- Function: hold the outer ring of a robot joint's output bearing in its housing.
- Datum: the bearing's outer face. The bearing is 76 mm outside; its inner and outer rings part at about 67.5 mm.
- The housing's end lies 0.15 mm below the datum. It has twelve holes for M2.5 screws on an 81.5 mm circle, which run on into a gear behind.
- A 65 mm collar turns with the inner ring and passes through the middle.
- The driven link's flat face turns 4 mm above the datum.
- The actuator's nose is passed through an 89 mm bore during assembly.
- Worst load: a 5.3 kN pull across the driven link tilts the bearing with about 150 N m.
- 300 a year, greased, indoors.

The tilt sets the screw load: 4 × 150 N m / (12 × 81.5 mm) is about 610 N at the worst screw, which M2.5 carries easily. The difficulty is room, because the link turns only 4 mm above the bearing.

So the ring is 3 mm thick, with countersunk screws that finish flush and leave 1 mm to the link. The countersinks are 1.35 mm deep, and 1.65 mm of metal remains below them.

The bore is 71 mm. It clears the turning collar by 3 mm all round, stays off the inner ring, and still overlaps the outer ring by 2.5 mm. The underside is flat, and since the housing ends 0.15 mm lower, the ring always bears on the bearing first.

An 88.5 mm outside lets it follow the nose through the 89 mm bore. It is parted from 7075 tube, faced, then drilled.

CAD program (OpenSCAD, mm):

```openscad
// Bearing clamp ring. The bearing's outer face, the datum, is at z = 60; the driven link lies above.

$fn = 96;
eps = 0.01;

CLEAR = 2.9;      // M2.5
SUNK_HEAD = 5.6;  // M2.5, ISO 10642
NOSE_Z = 60;
RING_CIRCLE = 81.5;
RING_SCREWS = 12;
CLAMP_D = 88.5;
CLAMP_BORE = 71;
CLAMP_T = 3;


module bolt_circle(d, count, start = 0) {
    for (k = [0 : count - 1])
        rotate(start + k * 360 / count)
            translate([d / 2, 0])
                children();
}


module ring_profile(bore, d, z0, z1, edge = 0.3) {
    width = (d - bore) / 2;
    hull() {
        translate([bore / 2 + edge, z0])
            square([width - 2 * edge, z1 - z0]);
        translate([bore / 2, z0 + edge])
            square([width, z1 - z0 - 2 * edge]);
    }
}


// A hole from z0 up to z1, with a 45 degree mouth at z1.
module hole(d, z0, z1, mouth) {
    rotate_extrude()
        polygon([
            [0, z0 - eps],
            [d / 2, z0 - eps],
            [d / 2, z1 - mouth],
            [d / 2 + mouth + eps, z1 + eps],
            [0, z1 + eps]
        ]);
}


difference() {
    rotate_extrude($fn = 360)
        ring_profile(CLAMP_BORE, CLAMP_D, NOSE_Z, NOSE_Z + CLAMP_T);
    bolt_circle(RING_CIRCLE, RING_SCREWS)
        hole(CLEAR, NOSE_Z, NOSE_Z + CLAMP_T, mouth = (SUNK_HEAD - CLEAR) / 2);
}
```
